A gear unit has to be fixed to the inside of a thin tub wall, although a bearing on the outside hides its screw holes. This part joins the two. The datum is the output axis; sizes in mm, across and up.

- Gear unit: face 104 wide, from 52 below to 162 above the axis. Four M8 threads, 16 deep, at (±40, ±40). Spigot 60 diameter, 11 long.
- Wall: 4 thick, with a 60.5 hole and six 9 holes at ±60 across, and -45, 0 and 45 up.
- Outside the wall, a bearing flange 95 square is centred on the axis and lies flat on the wall.
- The gear unit is joined to this part first, then bolted up from outside the tub.
- Torque: 86 N m peak, either way.
- Needed: 600 a year, for wet outdoor use.

The bearing flange covers the gear unit's screws, so their heads must vanish between wall and unit. I use 8 mm S235 plate with four 90 degree countersinks, 18 across. M8 x 20 screws then reach 12 into the gear case and lie flush.

The wall bolts go into six M8 threads in the plate, so nobody has to hold nuts inside the tub. At ±60 they stand outside both the bearing flange and the gear case; a bolt that comes through still clears the case by 4. This sets the plate's 144 width; its height is 114.

The 60.5 bore lets the spigot through and 3 mm into the wall, which centres the unit. At 86 N m the most loaded wall bolt carries about 220 N and each case screw 380 N. The outline is laser cut; the threads and countersinks are drilled and tapped in a jig.

The model, in CadQuery:

```python
"""Gearbox plate."""

import cadquery as cq

CLEAR = {3: 3.2, 4: 4.5, 5: 5.5, 8: 9, 10: 11}  # clearance holes by thread
PLATE_T, PLATE_W, PLATE_H = 8, 144, 114
PLATE_BOLTS = [(u, v) for u in (-60, 60) for v in (-45, 0, 45)]
CASE_SCREWS = [(u, v) for u in (-40, 40) for v in (-40, 40)]
SINK_D = 18
SPIGOT_D = 60

plate = (
    cq.Workplane("XY")
    .box(PLATE_W, PLATE_H, PLATE_T, centered=(True, True, False))
    .edges("|Z")
    .fillet(6)
    .faces(">Z")
    .workplane(origin=(0, 0, PLATE_T))
    .hole(SPIGOT_D + 0.5)
    .pushPoints(PLATE_BOLTS)
    .hole(8)  # M8
    .pushPoints(CASE_SCREWS)
    .cskHole(CLEAR[8], SINK_D, 90)
)

result = plate
```
